A microscope's focus shaft, of stainless steel and 7.96 mm across, runs through an aluminium body 58 mm wide and needs a bearing at each side: two for each instrument, 120 a year. The body has a 17 mm bore right through, wide enough for the shaft's pinion to pass. The side face is the datum. Inside, a 12 mm shoulder on the shaft ends 8.1 mm below it. Outside, a disc spring, 16 mm across and 0.9 high as fitted, presses inward with 220 N and turns with the knob, so that friction holds the focus. The knob is 50 mm across. A slide as wide as the body passes behind it, so the knob must stand at least 5 mm off the side face. The shaft is turned slowly by hand and carries about 30 N.

The bearing must carry a slow shaft and give a steady rubbing face for the spring. Brass does both against steel. Each bush is turned, with seat and bore made in one chucking so that they share an axis.

The seat is 17.04 mm across, a press fit of 0.04 in the body, with a tapered end to start it. It is 8 mm long and ends 0.1 mm short of the shaft's shoulder, so the pair also keeps the shaft in place endways.

A collar of 25 mm stops on the side face and takes the 220 N. It is 5.5 mm high. With the spring's 0.9 mm the knob stands 6.4 mm off the body, clear of the slide.

The 8 mm bore runs the full 13.5 mm. Half of 30 N over 8 x 13.5 mm is 0.14 MPa, so wear is slight.

CAD program (CadQuery, mm):

```python
"""Focus bush."""

import cadquery as cq

BUSH_GRIP = 0.04
FOCUS_SHAFT_D = 8
FOCUS_BUSH_D = 17
FOCUS_BUSH_L = 8
FOCUS_COLLAR = 5.5


def turned(profile):
    """Revolves an outline of (diameter, z) about z."""
    return (
        cq.Workplane("XZ")
        .polyline([(d / 2, z) for d, z in profile])
        .close()
        .revolve(360, (0, 0), (0, 1))
    )


def make_focus_bush():
    d = FOCUS_BUSH_D + BUSH_GRIP
    return turned([
        (FOCUS_SHAFT_D, -FOCUS_BUSH_L),
        (d - 0.6, -FOCUS_BUSH_L),
        (d, 0.8 - FOCUS_BUSH_L),
        (d, 0),
        (25, 0),
        (25, FOCUS_COLLAR),
        (FOCUS_SHAFT_D, FOCUS_COLLAR),
    ])


result = make_focus_bush()
```
